Top piece of a toy rover's beacon: a dummy lamp, with no light in it. It drops onto a stand whose seat, 11 mm across, is z 0. From the seat a round spigot rises, 7.2 mm across and 3 mm high, with an open hole in its top.

A child pushes the head on by hand, and it mustn't fall off when the toy is picked up or turned over. A launcher turns past, 10 mm from the axis, up to z 7.5. The toy gets too tall at z 32. Quantity is 50,000 a year, for dry play in sunlight.

A plain drum, 9.9 mm across and 12.2 high, looks like a lamp, leaves a narrow rim of the seat showing and keeps well away from the launcher. It is ABS, moulded open end down, with one degree of draft and no slides. Only the short socket has no draft, so that it grips along its whole depth.

The grip is in the first 3 mm. The socket has twelve flats that guide the spigot and six small ribs that stand 0.1 mm into it. The ribs crush as the head goes on, so the push stays light and the fit stays tight even when the two mouldings vary a little.

Above the socket the drum is hollow up to 10.8 mm, which keeps the walls near 1.2 to 1.4 mm and avoids sink marks on the visible side. That room is slightly narrower than the spigot, so it leaves a step at the socket's end. The top has a rounded edge and a shallow round recess.

CAD program (CadQuery, mm):

```python
"""Beacon head."""

import math
import cadquery as cq

DRAFT = 1
LEAD_IN = 0.3
SLIP = 0.06
BITE, RIB_D = 0.1, 0.6  # crush ribs, RIB_D across their corners, stand BITE into the spigot on each side
BEACON_SPIGOT = 7.2


def crush_ribs(d, count, height, size=RIB_D, bite=BITE):
    """Their square edges stand into a peg of that diameter, and yield before the boss does."""
    return (
        cq.Workplane("XY")
        .polarArray((d + size) / 2 - bite, 90, 360, count)
        .polygon(4, size)
        .extrude(height)
    )


def socket(depth, d, lead_in=LEAD_IN, sides=8, bite=BITE):
    """A polygon whose flats guide a peg of that size, with a crush rib on every other flat. The lead-in ramps the ribs."""
    ramp = (
        cq.Workplane("XZ")
        .polyline([(0, 0), (d / 2 + lead_in, 0), (d / 2 - 2 * bite, lead_in + 2 * bite), (0, lead_in + 2 * bite)])
        .close()
        .revolve(360, (0, 0, 0), (0, 1, 0))
    )
    return (
        cq.Workplane("XY")
        .transformed(rotate=(0, 0, 90 - 180 / sides))
        .polygon(sides, (d + SLIP) / math.cos(math.pi / sides))
        .extrude(depth)
        .cut(crush_ribs(d, sides // 2, depth, bite=bite))
        .union(ramp)
    )


dish = (
    cq.Workplane("XZ")
    .polyline([(0, 12), (7.8 / 2 - 0.2 * math.tan(math.radians(30)), 12), (7.8 / 2, 12.2), (0, 12.2)])
    .close()
    .revolve(360, (0, 0, 0), (0, 1, 0))
)

bore = (
    cq.Workplane("XY", origin=(0, 0, 3))
    .circle((BEACON_SPIGOT - 2 * BITE - SLIP) / 2)
    .extrude(7.8, taper=DRAFT)
)

head = (
    cq.Workplane("XY")
    .circle(9.9 / 2)
    .extrude(12.2, taper=DRAFT)
    .faces(">Z")
    .edges()
    .fillet(0.5)
    .cut(dish)
    .cut(socket(3, BEACON_SPIGOT, sides=12))
    .cut(bore)
)

result = head
```
